We need the piece that closes the front of the robot's hull above a tool drawer. Heights are from the floor, widths from the centre plane.

The hull is a sheet tub with inner faces at ±115 mm. At the top its walls bend outward into flanges: the upper surface of each bend has a 13 mm radius about a point at ±128, height 392. The deck lies on the flanges at 405.

The drawer slides out underneath; its top edge is at 205. Its front carries a foam seal that must find a flat face up to height 234. A 10 mm lead screw at height 220 ends 4 mm behind your outer face, and its free end needs steadying. The drawer drive pushes with up to 300 N.

Rain and mud reach the outside. Twelve a year.

The piece has to fill a section, offer a flat sealing face and steady a screw. A single flat plate does all three, laser-cut from 12 mm 6061-T6, drilled and tapped.

The thickness comes from the fixing. Three M5 screws a side enter the edges through the tub's walls, at heights 225, 315 and 365. In 12 mm each thread keeps 3.5 mm of metal on either side.

The lower edge is at 208, so the drawer passes with 3 mm to spare, and 26 mm of plate remains below 234 for the seal.

At the top, a straight-sided plate would leave an open corner over each bend. Two small ears reach 6.5 mm outward there and follow the 13 mm radius. They stop before it runs out to a feather edge: on each side a wedge 6.5 mm long and up to 1.7 mm high stays open under the deck. Liquid gasket must fill it when the deck is laid on, along with the seam over the plate's top edge; the seams at the walls get theirs when the plate is fitted.

A 10.2 mm hole steadies the lead screw with 0.1 mm of play all round. It is drilled, since a laser's cut through 12 mm strays by more than that. The drawer's seal covers its mouth when shut.

The model, in FreeCAD:

```python
"""Hull front."""

import math
import FreeCAD as App
import Part
from FreeCAD import Vector

X = Vector(1, 0, 0)
Y = Vector(0, 1, 0)
SIDES = (1, -1)  # right, left
DECK_FRONT = 700
SKIRT_Z = 405
HULL_X = 120
HULL_T = 5
HULL_BEND = 8
HULL_END_T = 12
INNER_X = HULL_X - HULL_T
DRAWER_Z = (142, 205)
SPINDLE_Z = 220
SPINDLE_D = 10
BOLT_SIZE = 5
BOLT_PITCH = 0.8
BOLT_LENGTH = 16


def tapped(point, way, size, pitch, depth):
    """A blind tapped hole: the thread, and the core drilled deeper."""
    thread = Part.makeCylinder(size / 2, depth, point, way)
    core = Part.makeCylinder((size - pitch) / 2, depth + 2.5 * pitch, point, way)
    return thread.fuse(core)


def hull_end(foot_z):
    """Its ears fill the corners over the bends of the hull's flanges, but for a thin wedge at each ear's end."""
    r = HULL_BEND + HULL_T
    ear_x = INNER_X + r / 2
    bend_z = SKIRT_Z - r
    half = [
        (INNER_X, foot_z),
        (INNER_X, bend_z),
        (INNER_X + r - r * math.cos(math.radians(30)), bend_z + r * math.sin(math.radians(30))),
        (ear_x, bend_z + r * math.sin(math.radians(60))),
        (ear_x, SKIRT_Z),
    ]
    right, left = [[Vector(s * x, DECK_FRONT, z) for x, z in half] for s in SIDES]
    edges = [
        Part.makeLine(left[0], right[0]),
        Part.makeLine(right[0], right[1]),
        Part.Arc(right[1], right[2], right[3]).toShape(),
        Part.makeLine(right[3], right[4]),
        Part.makeLine(right[4], left[4]),
        Part.makeLine(left[4], left[3]),
        Part.Arc(left[3], left[2], left[1]).toShape(),
        Part.makeLine(left[1], left[0]),
    ]
    return Part.Face(Part.Wire(edges))


plate = hull_end(DRAWER_Z[1] + 3).extrude(-Y * HULL_END_T)

cuts = [Part.makeCylinder((SPINDLE_D + 0.2) / 2, HULL_END_T + 2, Vector(0, DECK_FRONT + 1, SPINDLE_Z), -Y)]
depth = BOLT_LENGTH - HULL_T + 1.6 * BOLT_PITCH
for s in SIDES:
    for z in (225, 315, 365):
        point = Vector(s * INNER_X, DECK_FRONT - HULL_END_T / 2, z)
        cuts.append(tapped(point, X * -s, BOLT_SIZE, BOLT_PITCH, depth))

result = plate.cut(cuts).removeSplitter()
Part.show(result)
```
